This is the central body of a four-rotor crop sprayer, hosed down daily; 6,000 a year. From the crossing of the arm axes (z up), octagonal tubes 39.9 mm across flats leave at 45°, starting 78.5 mm out, with upright 4.5 mm holes at 100 and 150; each takes 210 N upward at 681 mm and brings leads through an M25 grommet. Rubber collars cover the tubes' entries. Leg flanges, 44 x 52 with holes 30 x 38, centre on (±108.5, ±67, -32). A canopy, 350 x 292, squeezes a 2.5 mm cord at z 28; its M3 screws stand at (±75, -141), (±128, -66), (±128, 65) and (±66, 150), where its bosses end at z 38, 41, 32 and 37.5. A controller deck at z 24 and a belly cover at z -43 share M3 positions (±22, ±79.5) and (±71.5, 0). A panel 88 x 21, centred on z 4 with M3 screws at x ±36, closes a camera module's seat in the front (-y), a lens 20 x 16, centred on z 14, the tail.

Four arms, four legs and the electronics bay meet here, so I mould them as one piece in PA6-GF30. Each arm socket runs from 78.5 to 180 mm out. At its mouth thrust gives 210 x 0.501 = 105 N m, which presses on the seat with about 1.2 kN there and 1.0 kN at the inner end, so 2.2 mm ribs tie the sockets to the outer walls and the central well. The tube bears on eight narrow lands, which lets the rest of the socket have draft; about 3 mm of wall remains at the mouth. Nuts for the M4 root bolts are trapped in hexagonal pockets below. Above the 3 mm floor the outer wall is 4.5 mm thick, to hold the 2.6 mm cord groove. The mould is turned 45 degrees so that four slides draw the sockets. The panel and lens seats face fore and aft, where no slide runs, so they are milled afterwards. Blind holes take melted-in inserts.

CAD program (FreeCAD, mm):

```python
"""Body. moulded: before the seats in its end walls are milled."""

import math
import FreeCAD as App
import Part
from FreeCAD import Vector

ARM_Z = 493                      # arm axes above the ground
DRAFT, FINE_DRAFT = 1, 0.6
M3_CLEAR = 3.4
M4_CLEAR = 4.5
INSERT3_D, INSERT3_L, INSERT4_D, INSERT4_L = 4, 6, 5, 8
NUT4_POCKET = 7.1
PLAN_HALF = [(64, -175), (146, -93), (126, 0), (146, 93), (64, 175)]
BODY_WALL, TUB_WALL, BODY_SETBACK = 3, 4.5, 0.5  # the wall above the floor is thicker, for the seal's groove
RIM_Z, KEEL_Z, KEEL_HALF, DEADRISE = 28, -43, 69, 9
FLOOR_TOP, FLOOR_UNDER = -6, -9
WAIST = (FLOOR_TOP + FLOOR_UNDER) / 2
WELL_HALF = [(32, -74), (66, -40), (66, 40), (32, 74)]
WELL_TOP = 24
RIB, TOP_RIB_Z = 2.2, 12
RIB_X, RIB_Y, RIB_R = (0, 22, 44), (100, 128), (88, 112, 137)
SIDE_RIB_Y, TOP_RIBS = (0, 24, 48), [((26, 75), (26, 180)), ((61, 24), (150, 24))]
COLUMNS = [(x, y) for x in (-22, 22) for y in (-79.5, 79.5)] + [(-71.5, 0), (71.5, 0)]
COLUMN_D = 9
SOCKET_FLOOR_R = 78.5
SPIGOT_R = 166
SPIGOT_END_R = 180
GROMMET_HOLE = 25
ROOT_BOLT_R, ROOT_BOLT_SEAT = (100, 150), 25.5
PAD_Z, PAD_BOSS_D, PAD_PLAY = -32, 10, 0.3
TOOTH_PITCH, TOOTH_GAP, TOOTH_H, TEETH = 11, 6, 11, 10
SIDE_PANELS = [[(-6, 7), (6, 7), (7, -40), (-7, -40)], [(24, 7), (38, 7), (39, -40), (23, -40)], [(53, 7), (65, 7), (74, -20), (75, -40), (52, -40)]]   # y and z
SIDE_PANEL_DEPTH = 1.6
PANEL_Y, PANEL_Z, PANEL_RECESS = -172.2, 4, (96, 31, 5)
PANEL_SCREW_X = 36
CAMERA_WINDOW, PANEL_WALL, LENS_WALL = (44, 12), 3.2, 4   # and how deep the windows are cut
LENS_Y, LENS_Z, LENS_TOP, LENS_FOOT, LENS_H = 173, 14, 20, 13, 16
LENS_CORNER, LENS_WINDOW = 2.4, 10
SEAL = 2.5
SEAL_LINE = 2.75
SEAL_GROOVE = 3.3
SEAL_Z = RIM_Z - SEAL_GROOVE
CANOPY_SCREWS = [(s * x, y, z) for x, y, z in ((75, -141, 44), (128, -66, 47), (128, 65, 38), (66, 150, 43.5)) for s in (1, -1)]
CANOPY_BOSS_H, POST_D = 6, 8
SOCKET_BORE_AF, TUBE_PLAY = 40.2, 0.3            # the play takes up the scatter of extrusion and moulding
TUBE_AF = SOCKET_BORE_AF - TUBE_PLAY
TUBE_CORNER = 6
SEAT_DRAFT = 0.55
LAND_W = 8
LAND_H = 0.15
LEAD_IN = 1
SOCKET_AF = 49
SOCKET_CORNER = 12
SKID_X, LEG_Y, SPLAY = 269, 67, 20
FOAM_D = 40
SKID_Z = FOAM_D / 2
LEG_FLANGE = (44, 52)
LEG_FLANGE_HOLES = [(x, y) for x in (-15, 15) for y in (-19, 19)]
O, X, Y, Z = Vector(0, 0, 0), Vector(1, 0, 0), Vector(0, 1, 0), Vector(0, 0, 1)
XY = App.Placement()
XZ = App.Placement(O, App.Rotation(X, 90))                    # normal -y
YZ = App.Placement(O, App.Rotation(Vector(1, 1, 1), 120))     # normal +x


def tan(angle):
    return math.tan(math.radians(angle))


def polar(r, angle):
    return r * math.cos(math.radians(angle)), r * math.sin(math.radians(angle))


def both_sides(half):
    """A plan from its right half."""
    return [*half, *[(-x, y) for x, y in reversed(half)]]


def octagon(across_flats):
    return [polar(across_flats / 2 / math.cos(math.pi / 8), 22.5 + 45 * k) for k in range(8)]


def hexagon(across_flats):
    return [polar(across_flats / math.sqrt(3), 60 * k) for k in range(6)]


def oblong(u0, u1, v0, v1):
    return [(u0, v0), (u1, v0), (u1, v1), (u0, v1)]


def inset(points, by):
    """The polygon with every side moved inward."""
    p = [Vector(*q) for q in points]
    hand = math.copysign(1, sum(a.cross(b).z for a, b in zip(p, p[1:] + p[:1])))
    inward = [Z.cross(b - a).normalize() * hand for a, b in zip(p, p[1:] + p[:1])]
    moved = [q + (m + n) * (by / (1 + m.dot(n))) for q, m, n in zip(p, inward[-1:] + inward[:-1], inward)]
    return [(q.x, q.y) for q in moved]


def drafted(points, start, end, draft=0, plane=XY):
    """A polygon drawn from start to end along the plane's normal, narrowing by the draft."""
    ends = ((points, start), (inset(points, abs(end - start) * tan(draft)), end))
    a, b = [[plane.multVec(Vector(*q, at)) for q in outline] for outline, at in ends]
    sides = zip(a, a[1:] + a[:1], b[1:] + b[:1], b)
    faces = [Part.Face(Part.makePolygon([*corners, corners[0]])) for corners in (a, b, *sides)]
    solid = Part.Solid(Part.Shell(faces))
    if solid.Volume < 0:
        solid.reverse()
    return solid


def rounded(points, radius, plane, at):
    """The wire of a polygon with round corners, at a height above the plane."""
    p = [plane.multVec(Vector(*q, at)) for q in points]
    arcs = []
    for before, q, after in zip(p[-1:] + p[:-1], p, p[1:] + p[:1]):
        u, v = (before - q).normalize(), (after - q).normalize()
        half = math.acos(u.dot(v)) / 2
        reach = radius / math.tan(half)
        middle = q + (u + v).normalize() * (radius / math.sin(half) - radius)
        arcs.append((q + u * reach, middle, q + v * reach))
    edges = []
    for arc, following in zip(arcs, arcs[1:] + arcs[:1]):
        edges += [Part.Arc(*arc).toShape(), Part.LineSegment(arc[2], following[0]).toShape()]
    return Part.Wire(edges)


def octagon_bar(across, corner, start, end, draft=0):
    """An octagon with round corners, drawn along x and narrowing by the draft."""
    ends = ((start, 0), (end, abs(end - start) * tan(draft)))
    return Part.makeLoft([rounded(octagon(across - 2 * by), corner - by, YZ, x) for x, by in ends], True, True)


def peg(at, way, d, length, draft=0):
    """A round boss, or the pin that forms a hole."""
    if draft:
        return Part.makeCone(d / 2, d / 2 - length * tan(draft), length, Vector(*at), way)
    return Part.makeCylinder(d / 2, length, Vector(*at), way)


def insert_hole(at, way, d, seat, depth):
    """A straight seat for an insert, cored on with draft."""
    seat_end = Vector(*at) + Vector(way).normalize() * seat
    return peg(at, way, d, seat).fuse(peg(seat_end, way, d, depth - seat, 1.2))


def rib(a, b, root, tip, thick=RIB):
    a, b = Vector(*a), Vector(*b)
    side = Z.cross(b - a).normalize() * (thick / 2)
    return drafted([(q.x, q.y) for q in (a - side, b - side, b + side, a + side)], root, tip, FINE_DRAFT)


def on_arm(r, t, angle):
    """The point r along an arm and t beside it."""
    (x, y), (u, v) = polar(r, angle), polar(t, angle + 90)
    return x + u, y + v


PLAN = both_sides(PLAN_HALF)
BODY_PLAN = inset(PLAN, BODY_SETBACK)
WELL = both_sides(WELL_HALF)
LEG_TOP_X = SKID_X - (ARM_Z + PAD_Z - SKID_Z) * tan(SPLAY)
PAD_HOLES = [(s * (LEG_TOP_X + x), t * LEG_Y + y) for s in (1, -1) for t in (-1, 1) for x, y in LEG_FLANGE_HOLES]
LENS_OUTLINE = [(-LENS_FOOT / 2, LENS_Z - LENS_H / 2), (LENS_FOOT / 2, LENS_Z - LENS_H / 2), (LENS_TOP / 2, LENS_Z + LENS_H / 2), (-LENS_TOP / 2, LENS_Z + LENS_H / 2)]


def body_form(by=0):
    return drafted(inset(BODY_PLAN, by), RIM_Z, KEEL_Z, DRAFT)


def seal_band(wide, start, end, draft=0):
    """A band along the middle of the rim, narrowing by the draft."""
    return drafted(inset(PLAN, SEAL_LINE - wide / 2), start, end, draft).cut(drafted(inset(PLAN, SEAL_LINE + wide / 2), start, end, -draft))


def body_ribs():
    """One quarter of the grid under the floor."""
    side = SOCKET_BORE_AF / 2 + BODY_WALL / 2
    skew, under_pad = side * math.sqrt(2), LEG_TOP_X + LEG_FLANGE_HOLES[0][0]
    lines = [(on_arm(70, t, 45), on_arm(175, t, 45)) for t in (-side, side)]
    lines += [(on_arm(r, -side, 45), on_arm(r, side, 45)) for r in RIB_R]
    lines += [((x, max(70, x + skew)), (x, 180)) for x in RIB_X] + [((-5, y), (y - skew, y)) for y in RIB_Y]
    lines += [((max(55, y + skew), y), (150, y)) for y in SIDE_RIB_Y] + [((under_pad, -5), (under_pad, under_pad - skew))]
    return [rib(a, b, FLOOR_UNDER + 0.5, KEEL_Z) for a, b in lines]


def column(x, y):
    """A column above and below the floor."""
    return [peg((x, y, WAIST), Z * end, COLUMN_D, abs(end - WAIST), FINE_DRAFT) for end in (WELL_TOP, KEEL_Z)]


def column_holes(x, y):
    """The insert holes in both ends of a column."""
    return [insert_hole((x, y, end), Z * -end, INSERT3_D, INSERT3_L, abs(end - WAIST) - 1.5) for end in (WELL_TOP, KEEL_Z)]


def tube_seat(mouth, floor):
    """The room for an octagonal tube along x: drafted walls, and on each a straight land with a lead-in, that the tube bears on."""
    relief, flat = abs(mouth - floor) * tan(SEAT_DRAFT) + LAND_H, SOCKET_BORE_AF / 2
    room = octagon_bar(SOCKET_BORE_AF + 2 * relief, TUBE_CORNER + relief, mouth, floor, SEAT_DRAFT)
    ramp = mouth + math.copysign(2 * LEAD_IN, floor - mouth)
    land = drafted([(floor, flat), (ramp, flat), (mouth, flat + relief + 0.2), (mouth, flat + 3), (floor, flat + 3)], -LAND_W / 2, LAND_W / 2)
    return room.cut([land.rotated(O, X, 45 * k) for k in range(8)])


def arm_socket():
    """One arm's housing, along +x."""
    flat, corners = SOCKET_AF / 2, octagon(SOCKET_AF)
    socket = drafted([*corners[:4], (-flat - 0.3, WAIST), *corners[4:], (flat + 0.3, WAIST)], SOCKET_FLOOR_R - BODY_WALL, SPIGOT_R, plane=YZ)
    socket = socket.fuse(octagon_bar(SOCKET_AF, SOCKET_CORNER, SPIGOT_R, SPIGOT_END_R, FINE_DRAFT))
    for r in ROOT_BOLT_R:
        socket = socket.fuse([peg((r, 0, flat - 1), Z, 12, ROOT_BOLT_SEAT - flat + 1, 3), peg((r, 0, 1 - flat), -Z, 13, ROOT_BOLT_SEAT + 5 - flat, 2)])
    return socket


def socket_room():
    """What the slide leaves in one arm's housing."""
    return tube_seat(SPIGOT_END_R, SOCKET_FLOOR_R).fuse(peg((SOCKET_FLOOR_R + 1, 0, 0), -X, GROMMET_HOLE, 6, DRAFT))


def panel_seat():
    """Recess, camera window and screw holes in the front wall."""
    def plate(w, h, r):
        return Part.Face(rounded(oblong(-w / 2, w / 2, PANEL_Z - h / 2, PANEL_Z + h / 2), r, XZ, -PANEL_Y))

    recess = plate(*PANEL_RECESS).extrude(Y * -3)
    window = plate(*CAMERA_WINDOW, 3).extrude(Y * PANEL_WALL)
    screws = [peg((x, PANEL_Y, PANEL_Z), Y, M3_CLEAR, PANEL_WALL) for x in (-PANEL_SCREW_X, PANEL_SCREW_X)]
    return recess.fuse([window, *screws])


def lens_seat():
    """Recess and window in the rear wall."""
    recess = Part.Face(rounded(inset(LENS_OUTLINE, -0.2), LENS_CORNER + 0.2, XZ, -LENS_Y)).extrude(Y * 3)
    return recess.fuse(peg((0, LENS_Y, LENS_Z), -Y, LENS_WINDOW, LENS_WALL))


def body_quarter():
    """All that the four corners of the body share."""
    arm, (w, l) = App.Placement(O, App.Rotation(Z, 45)).toMatrix(), LEG_FLANGE
    columns, pads = ([(x, y) for x, y in holes if x > 0 and y > 0] for holes in (COLUMNS, PAD_HOLES))
    quarter = body_form()
    quarter = quarter.cut(drafted(inset(BODY_PLAN, TUB_WALL), RIM_Z, FLOOR_TOP, DRAFT))
    quarter = quarter.cut(drafted(inset(BODY_PLAN, TUB_WALL), KEEL_Z, FLOOR_UNDER, FINE_DRAFT))
    quarter = quarter.cut(seal_band(SEAL + 0.1, RIM_Z, SEAL_Z, FINE_DRAFT))
    # ribs below and above the floor
    upper = [rib(a, b, FLOOR_TOP - 0.5, TOP_RIB_Z) for a, b in TOP_RIBS]
    quarter = quarter.fuse([r.common(body_form(1)) for r in (*body_ribs(), *upper)])
    # underside rising toward the side
    quarter = quarter.cut(drafted([(KEEL_HALF, KEEL_Z), (160, KEEL_Z + (160 - KEEL_HALF) * tan(DEADRISE)), (160, KEEL_Z - 5), (KEEL_HALF, KEEL_Z - 5)], -200, 200, plane=XZ))
    # the well for the power board with its columns, the arm's housing
    for end in (WELL_TOP, KEEL_Z):
        quarter = quarter.fuse(drafted(inset(WELL, -BODY_WALL - 0.3), WAIST, end, FINE_DRAFT))
    quarter = quarter.fuse([part for x, y in columns for part in column(x, y)])
    quarter = quarter.fuse(arm_socket().transformed(arm))
    quarter = quarter.cut([drafted(inset(WELL, -0.3), end, WAIST, FINE_DRAFT) for end in (WELL_TOP + 1, KEEL_Z - 1)])
    # a level pad for the leg, whose walls locate the flange
    quarter = quarter.fuse([peg((x, y, FLOOR_UNDER + 0.5), -Z, PAD_BOSS_D + 0.5, FLOOR_UNDER + 0.5 - PAD_Z, FINE_DRAFT) for x, y in pads])
    quarter = quarter.cut(drafted(inset(oblong(LEG_TOP_X - w / 2, LEG_TOP_X + w / 2, LEG_Y - l / 2, LEG_Y + l / 2), -PAD_PLAY - (PAD_Z - KEEL_Z) * tan(3)), KEEL_Z, PAD_Z, 3))
    # the arm's socket, its bolts and their trapped nuts
    quarter = quarter.cut(socket_room().transformed(arm))
    quarter = quarter.cut([peg((r, 0, -30), Z, M4_CLEAR, 60).transformed(arm) for r in ROOT_BOLT_R])
    quarter = quarter.cut([drafted([(r + x, y) for x, y in hexagon(NUT4_POCKET + 0.15)], -ROOT_BOLT_SEAT - 6, -ROOT_BOLT_SEAT, FINE_DRAFT).transformed(arm) for r in ROOT_BOLT_R])
    # insert holes, cored deep where no tube lies over them
    quarter = quarter.cut([insert_hole((x, y, PAD_Z), Z, INSERT4_D, INSERT4_L, INSERT4_L + 1 if abs(x - y) < TUBE_AF / 2 else FLOOR_UNDER - PAD_Z) for x, y in pads])
    quarter = quarter.cut([hole for x, y in columns for hole in column_holes(x, y)])
    # teeth along the keel, sunk panels on the side
    quarter = quarter.cut([drafted(oblong(x - TOOTH_GAP / 2, x + TOOTH_GAP / 2, 168, 176), KEEL_Z - 1, KEEL_Z + TOOTH_H, 2) for x in (TOOTH_PITCH * (k + 0.5) for k in range(TEETH // 2))])
    quarter = quarter.cut([drafted(outline, 120, 150, plane=YZ).cut(body_form(SIDE_PANEL_DEPTH)) for outline in SIDE_PANELS])
    return quarter.common(Part.makeBox(200, 200, 120, Vector(0, 0, -60)))


moulded = False

body = body_quarter()
body = body.fuse(body.mirror(O, Y)).removeSplitter()
# the columns beside the well, on the middle line
middle = [(x, y) for x, y in COLUMNS if x > 0 and y == 0]
body = body.fuse([part for x, y in middle for part in column(x, y)])
body = body.cut([hole for x, y in middle for hole in column_holes(x, y)])
# hollow posts for the canopy's screws
posts = [(x, y, z - CANOPY_BOSS_H) for x, y, z in CANOPY_SCREWS if x > 0]
body = body.fuse([peg((x, y, FLOOR_TOP - 0.5), Z, POST_D + 2, z - FLOOR_TOP + 0.5, 1.2) for x, y, z in posts])
body = body.fuse([rib((x, y), (x + 9, y), FLOOR_TOP - 0.5, SEAL_Z - 0.5, 4) for x, y, _ in posts if x > PLAN_HALF[2][0]])   # ties those near the side to it
body = body.cut([hole for x, y, z in posts for hole in (peg((x, y, FLOOR_UNDER - 0.5), Z, 5.4, z - FLOOR_UNDER - 9, DRAFT), insert_hole((x, y, z), -Z, INSERT3_D, INSERT3_L, INSERT3_L + 1.5))])
body = body.fuse(body.mirror(O, X)).removeSplitter()
if not moulded:
    body = body.cut([panel_seat(), lens_seat()])

result = body
Part.show(result)
```
